- A short pivot pin that joins a rod to a lever in a robot arm's linkages.
- Fixed end: a 5 mm reamed hole in a 4 mm aluminium lever. In some places the lever is 8 mm thick instead, and the pin's head sits in a pocket 7.5 mm wide and 4 mm deep, which leaves 4 mm for the hole.
- Next along the pin come a 1 mm shim, bored 5.1 mm, and the rod's ball bearing, 5 mm bore and 4 mm wide.
- An M3 screw with a 0.5 mm washer closes the free end. It must clamp bearing and shim against the lever.
- Worst load: 300 N across the pin, at the middle of the bearing, when the arm jams.
- The bearing must go on by hand.
- Five to an arm, so 1,500 a year. Dry rooms.

Lever, shim and bearing stack up to 9 mm. The pin ends 8.3 mm below its head, 0.7 mm short, so the washer always meets the bearing's inner ring before it meets the pin.

It has two diameters. The seat is 5.03 mm, a press fit in the lever. The journal is 4.98 mm and slips through the bearing. The step between them is a short taper that ends inside the lever's thickness, so the shim lies flat.

A head 7 mm wide and 1 mm high stops the screw from pulling the pin through, and drops into the pocket.

The M3 thread goes right through, because a blind one would find little depth in so short a pin. At the lever's face, 300 N acts 3 mm out. The hollow section sees about 85 MPa, well inside what stainless 303 carries. The pin is turned from bar in one run and needs no coating.

CAD program (FreeCAD, mm):

```python
"""Rod pin."""

import FreeCAD as App
import Part
from FreeCAD import Vector

PLATE = 4
SHIM = 1
LEAD_IN = 0.3
SLIP = 0.02                     # a spigot or journal is this much smaller than its bore
PIN, PIN_HEAD, PIN_HEAD_H = 5, 7, 1
PIN_SEAT, PIN_JOURNAL = PIN + 0.03, PIN - SLIP
PIN_SHORT = 0.7                 # a pin ends inside its thinnest stack, so that the screw always clamps the rings
ROD_STACK = 2 * PLATE + SHIM


def turned(points):
    """The half section of a round piece, from (radius, z) points."""
    corners = [Vector(r, 0, z) for r, z in points]
    return Part.Face(Part.makePolygon(corners + corners[:1]))


def pin_section(stack):
    """Head above z = 0, a seat that is pressed into the first plate, and the journal."""
    end, c = PIN_SHORT - stack, LEAD_IN
    return [(PIN_JOURNAL / 2 - c, end), (PIN_JOURNAL / 2, end + c), (PIN_JOURNAL / 2, c - PLATE), (PIN_SEAT / 2, 2 * c - PLATE), (PIN_SEAT / 2, 0),
            (PIN_HEAD / 2, 0), (PIN_HEAD / 2, PIN_HEAD_H)]


stack = ROD_STACK

# The section starts at the wall of the through hole
section = turned([(3 / 2, PIN_SHORT - stack), *pin_section(stack), (3 / 2, PIN_HEAD_H)])
body = section.revolve(Vector(0, 0, 0), Vector(0, 0, 1), 360)

result = body
Part.show(result)
```
